- Hard middle of an eyeglass nose pad: it snaps into a wire eye and carries a soft silicone cushion, which does not bond to it.
- Datum: middle of the wire eye; y lengthwise toward its open end, z away from the nose.
- Eye: 1 mm wire, 1.5 mm wide inside, with 1 mm straight flanks and a round closed end. The open end narrows to 1.2 mm. This part slides in along y, should rock slightly, and must not spin or fall out.
- Cushion: an ellipse 11.5 mm long and 8 mm wide. Its back is at z = -0.55, and its nose side is a 20 mm dome with the crown at z = -2.85. It needs at least 0.5 mm of silicone on both faces.
- Pull on the cushion: up to 3 N.
- Sweat and skin oil. 40,000 a year.

Polycarbonate is tough enough to be forced through the wire's throat, and it moulds well at this size. The neck is 1.4 mm wide: 0.1 mm of play in the eye, but 0.2 mm too wide for the throat. It is 2.4 mm long, so the eye's flanks stop it from spinning, and 1.1 mm high over the 1 mm wire, so the pad can rock.

A 4.3 x 3.3 mm head, 1.1 mm thick with a rounded top, keeps the wire on from one side. On the other, a 4.7 x 3.7 mm platform comes up flush with the cushion's back, and the wire bears on it.

Below that lies a plate of 8.4 x 5.6 x 1 mm, buried in the silicone. Toward its ends the nose side follows the dome, 0.5 mm inside it. Two 1.2 mm holes, 6.1 mm apart and just clear of the platform, let the silicone join through the plate and lock itself on.

The mould parts lengthwise through the head, so that the neck draws, and a slide forms the two holes. The gate is at the plate's end, where silicone covers its mark.

The part in OpenSCAD (millimetres):

```openscad
// Pad core.

$fn = 96;

PAD_T = 2.3;
PAD_DOME_R = 20;
PAD_EDGE_R = 0.4;
// the plate lies buried, under a skin of silicone on both faces
PLATE_L = 8.4;
PLATE_W = 5.6;
PLATE_T = 1;
PAD_SKIN = 0.5;
// the two skins join through a hole at each end of the plate
KEY_D = 1.2;
KEY_PITCH = 6.1;
// flush with the pad's back: the eye bears on it, and the mould shuts on it
PLATFORM_L = 4.7;
PLATFORM_W = 3.7;
STUD_L = 4.3;
STUD_W = 3.3;
STUD_T = 1.1;
NECK_D = 1.4;
WIRE_D = 1;
PAD_PLAY = 0.1;  // the play lets the pad rock onto the nose
NECK_L = WIRE_D + PAD_PLAY;
EYE_STRAIGHT = 1;

DOME_ANGLE = 24;  // half angle of the cap, wide enough to span the plate
eps = 0.01;

// slot along Y, l over its round ends
module slot(l, w) {
    hull()
        for (s = [-1, 1])
            translate([0, s * (l - w) / 2])
                circle(d = w);
}

module plate() {
    translate([0, 0, -NECK_L / 2 - PAD_SKIN - PLATE_T])
        linear_extrude(PLATE_T)
            difference() {
                slot(PLATE_L, PLATE_W);
                for (s = [-1, 1])
                    translate([0, s * KEY_PITCH / 2])
                        circle(d = KEY_D);
            }
}

// lower cap of the sphere
module dome() {
    r = PAD_DOME_R - PAD_SKIN;
    translate([0, 0, PAD_DOME_R - PAD_T - NECK_L / 2])
        rotate_extrude()
            polygon([
                for (a = [0 : DOME_ANGLE]) [r * sin(a), -r * cos(a)],
                [0, -r * cos(DOME_ANGLE)]
            ]);
}

module platform() {
    translate([0, 0, -NECK_L / 2 - PAD_SKIN - eps])
        linear_extrude(PAD_SKIN + eps)
            slot(PLATFORM_L, PLATFORM_W);
}

module neck() {
    linear_extrude(NECK_L + 2 * eps, center = true)
        slot(EYE_STRAIGHT + NECK_D, NECK_D);
}

module stud() {
    r = STUD_W / 2;
    fillet = 2 * PAD_EDGE_R;
    translate([0, 0, NECK_L / 2])
        hull()
            for (s = [-1, 1])
                translate([0, s * (STUD_L - STUD_W) / 2, 0])
                    rotate_extrude()
                        polygon([
                            [0, 0],
                            [r, 0],
                            for (a = [0 : 5 : 90])
                                [r - fillet + fillet * cos(a), STUD_T - fillet + fillet * sin(a)],
                            [0, STUD_T]
                        ]);
}

union() {
    intersection() {
        plate();
        dome();
    }
    platform();
    neck();
    stud();
}
```
